The dust bin of a robot vacuum cleaner should hold 0.4 L (0.2 kg), show how full it is, and go into its well one way only.

Zero is the well's floor under the body's centre, y rearward.
- Well: ±56.2 wide, y = -58.5 to 95.5. Ribs 1.8 thick stand at y = 72, from x = ±51.2 outward, 21 high. A dimple in the floor at (0, 4), 7 across and 0.6 deep, leaves room for the stub of a gate.
- Air enters through an oval of 74 × 12.4 at y = -21.5, under a silicone flap on two pegs at (±20, -10.5). It leaves through a 30 mm hole at y = 45.
- The filter, 67 across, stands over that hole with its foot at 4.5. Its soft ring has a 31.8 bore.
- The cover's underside is at 34.9, with 2 mm foam below it. It swings on 1.5 mm pins at y = 92.4, height 37. In front it has a bar with its rear face at y = -55.3 and its top at 36.4, open behind over ±8.6.
- A 6 × 3 magnet reports the bin at (-21, -50).

The full bin hangs from its cover. 100,000 a year.

To show its filling, the bin is moulded in clear ABS with 1.5 mm walls. It measures 109.6 × 145 × 33.5. Less the filter, the chimney and the cover's inner parts, about 0.37 L remain, so it falls 0.03 L short. The well leaves no room sideways, so the bin's walls, filter and cover must become 3 mm higher, and the robot's top with them. Over the 120 cm² beside the filter that adds 0.036 L.

Two grooves in the sides take the well's ribs. They are 6.6 wide at the mouth and narrow by 6° a side, so they guide the bin in and centre it. As they lie behind the middle, it can't go in backwards.

The inlet is a chimney 20 high that keeps dust from falling back. The outlet is a 33.2 spigot, which stretches the filter's ring by 1.4.

The catch is a tongue of the front wall, 16 wide, between two slits. Its barb laps the cover's bar by 1.0. Bending it 1.3 over 21.5 mm takes about 4 N and strains it by 0.6 %. The sealed wall passes behind it, so the slits don't leak.

Two slides core the hinge eyes. The gate is in the floor at (0, 4), so that its stub lies in the well's dimple.

CAD program (CadQuery, mm):

```python
"""Bin. Heights are from the ground under the robot; the brief's zero, the well's floor, is at TUB_Z."""

import math
import cadquery as cq

DRAFT = 0.6
GAP = 0.3
LEAD_IN = 0.3
TOP = 76.5
FAN_Y = 45
MOUTH_Y = -21.5
MOUTH = (73, 11.4)
INLET_D = 30
TUB_Z = 35
BIN_HALF, BIN_Y, BIN_Z, BIN_WALL, BIN_CORNER, CHIMNEY_TOP = 54.8, (-55, 90), (TUB_Z, 68.5), 1.5, 9, 55
BIN_KEY_Y = 72
BIN_KEY_TOP = 56
LATCH_HALF = 8
LATCH_ROOT = 50
LATCH_BAY = (13, 5.5)
LATCH_BARB = 1.3
SPIGOT_D = 33.2
SEAL_T = 3
BIN_COVER_Z = 69.9
BAIL_PIN = 1.5
FILTER_Z = TUB_Z + BIN_WALL + SEAL_T
KNUCKLE_X = (32, 42)
KNUCKLE_R = 2.1
COVER_HINGE = (BIN_Y[1] + KNUCKLE_R + GAP, BIN_COVER_Z + KNUCKLE_R)
BAIL_EYE = BAIL_PIN + 0.15
FLAP_PEGS = [(20, -10.5), (-20, -10.5)]
FLAP_T = 0.5
BIN_MAGNET = (-21, -50)

(low, high), t, (front, rear), hinge_y = BIN_Z, BIN_WALL, BIN_Y, COVER_HINGE[0]
catch = BIN_COVER_Z + t + 0.1
floor = low + t


def rim(angle):
    """A point (y, z) on the round of the hinge lugs."""
    a = math.radians(angle)
    return (COVER_HINGE[0] + KNUCKLE_R * math.cos(a), COVER_HINGE[1] + KNUCKLE_R * math.sin(a))


def rounded(x0, x1, y0, y1, r, z):
    """A rectangle with round corners, at height z."""
    sketch = cq.Sketch().rect(x1 - x0, y1 - y0).vertices().fillet(r)
    return cq.Workplane("XY", origin=((x0 + x1) / 2, (y0 + y1) / 2, z)).placeSketch(sketch)


def duct(z, grow=0):
    """An oval section of the air path."""
    return cq.Workplane("XY", origin=(0, MOUTH_Y, z)).slot2D(MOUTH[0] + 2 * grow, MOUTH[1] + 2 * grow)


def bin_plan(inset=0):
    return rounded(-BIN_HALF + inset, BIN_HALF - inset, front + inset, rear - inset, BIN_CORNER - inset, high)


def grooves(grow, top):
    """The funnels on both sides, which narrow upwards."""
    return (
        cq.Workplane("XY", origin=(0, BIN_KEY_Y, low))
        .rarray(2 * BIN_HALF - 0.5 - grow, 1, 2, 1)
        .rect(12.5 + grow, 6.6 + 2 * grow)
        .extrude(top - low, taper=6)
    )


# The sealed room, which passes behind the latch
half, depth = LATCH_BAY
latch_wall = rounded(-half - t, half + t, front - 9, front + depth + t, 1 + t, high).extrude(floor - high, taper=-DRAFT)
room = (
    bin_plan(t)
    .extrude(floor - high, taper=DRAFT)
    .cut(latch_wall)
    .cut(grooves(t, BIN_KEY_TOP + 0.5 + t))
)

dust_bin = bin_plan().extrude(low - high, taper=DRAFT).cut(room)

# Funnels find the keys of the well
dust_bin = dust_bin.cut(grooves(0, BIN_KEY_TOP + 0.5))

# Press latch: two slits free a tongue of the front wall, in a bay outside the seal
bay = rounded(-half, half, front + t, front + depth, 1, high).extrude(floor - high, taper=DRAFT)
slits = (
    cq.Workplane("XY", origin=(0, front + t / 2, high))
    .rarray(2 * (LATCH_HALF + 1), 1, 2, 1)
    .rect(2, t + 2)
    .extrude(LATCH_ROOT - high, taper=DRAFT)
)
barb = (
    cq.Workplane("YZ", origin=(-LATCH_HALF, 0, 0))
    .polyline([
        (front, high),
        (front, catch),
        (front - LATCH_BARB, catch),
        (front - LATCH_BARB, catch + 0.2),
        (front + 0.3, catch + 3.3),
        (front + t, catch + 3.3),
        (front + t, high),
    ])
    .close()
    .extrude(2 * LATCH_HALF)
    .intersect(
        cq.Workplane("XY", origin=(0, front + (t - 3) / 2, high))
        .rect(2 * LATCH_HALF, t + 3)
        .extrude(TOP - high, taper=DRAFT)
    )
)
# the cover's stops
stops = (
    cq.Workplane("XY", origin=(0, front + t / 2, high))
    .rarray(LATCH_HALF + 2.3 + half, 1, 2, 1)
    .rect(half - LATCH_HALF - 2.3, t - 0.2)
    .extrude(BIN_COVER_Z - high)
)
dust_bin = dust_bin.cut(bay).cut(slits).union(barb).union(stops)

# Hinge lugs
lug = (
    cq.Workplane("YZ", origin=(KNUCKLE_X[1] + GAP, 0, 0))
    .moveTo(rear - 0.5, high)
    .lineTo(rear - 0.5, high - 9)
    .lineTo(*rim(-85))
    .threePointArc(rim(45), rim(180))
    .lineTo(hinge_y - KNUCKLE_R, high)
    .close()
    .extrude(3)
)
dust_bin = dust_bin.union(lug).union(lug.mirror("YZ"))

# Inlet chimney with the pegs of its flap
chimney = duct(floor, 0.5 + t).extrude(CHIMNEY_TOP - floor, taper=DRAFT)
peg_roots = (
    cq.Workplane("XY", origin=(0, 0, floor))
    .pushPoints([(x, y - 1.5) for x, y in FLAP_PEGS])
    .slot2D(7, 4, 90)
    .extrude(CHIMNEY_TOP - floor, taper=DRAFT)
)
pegs = (
    cq.Workplane("XY", origin=(0, 0, CHIMNEY_TOP))
    .pushPoints(FLAP_PEGS)
    .circle(3.1 / 2)
    .extrude(FLAP_T + t)
)
inlet = duct(low, 0.5).extrude(CHIMNEY_TOP - low, taper=DRAFT)
dust_bin = dust_bin.union(chimney).union(peg_roots).union(pegs).cut(inlet)

# Outlet spigot, which the filter is pushed on
spigot = (
    cq.Workplane("XZ", origin=(0, FAN_Y, 0))
    .polyline([
        (0, floor),
        (SPIGOT_D / 2, floor),
        (SPIGOT_D / 2, FILTER_Z),
        (SPIGOT_D / 2 - 0.9, FILTER_Z + 2),
        (0, FILTER_Z + 2),
    ])
    .close()
    .revolve(360, (0, 0, 0), (0, 1, 0))
)
outlet_r, outlet_high = (INLET_D - 0.2) / 2, FILTER_Z + 2 - low
outlet = cq.Solid.makeCone(
    outlet_r + outlet_high * math.tan(math.radians(DRAFT)), outlet_r, outlet_high, cq.Vector(0, FAN_Y, low)
)
dust_bin = dust_bin.union(spigot).cut(cq.Workplane(obj=outlet))

# Magnet pocket
magnet_post = cq.Workplane("XY", origin=(*BIN_MAGNET, floor)).circle(9 / 2).extrude(3)
magnet_bore = cq.Workplane("XY", origin=(*BIN_MAGNET, low)).circle(6.1 / 2).extrude(3)
magnet_lead_in = cq.Solid.makeCone(
    6.1 / 2 + LEAD_IN, 6.1 / 2 - LEAD_IN, 2 * LEAD_IN, cq.Vector(*BIN_MAGNET, low)
)
dust_bin = dust_bin.union(magnet_post).cut(magnet_bore).cut(cq.Workplane(obj=magnet_lead_in))

# Eyes of the bail in the hinge lugs
eyes = cq.Workplane("YZ").center(*COVER_HINGE).circle(BAIL_EYE / 2).extrude(60, both=True)

result = dust_bin.cut(eyes)
```
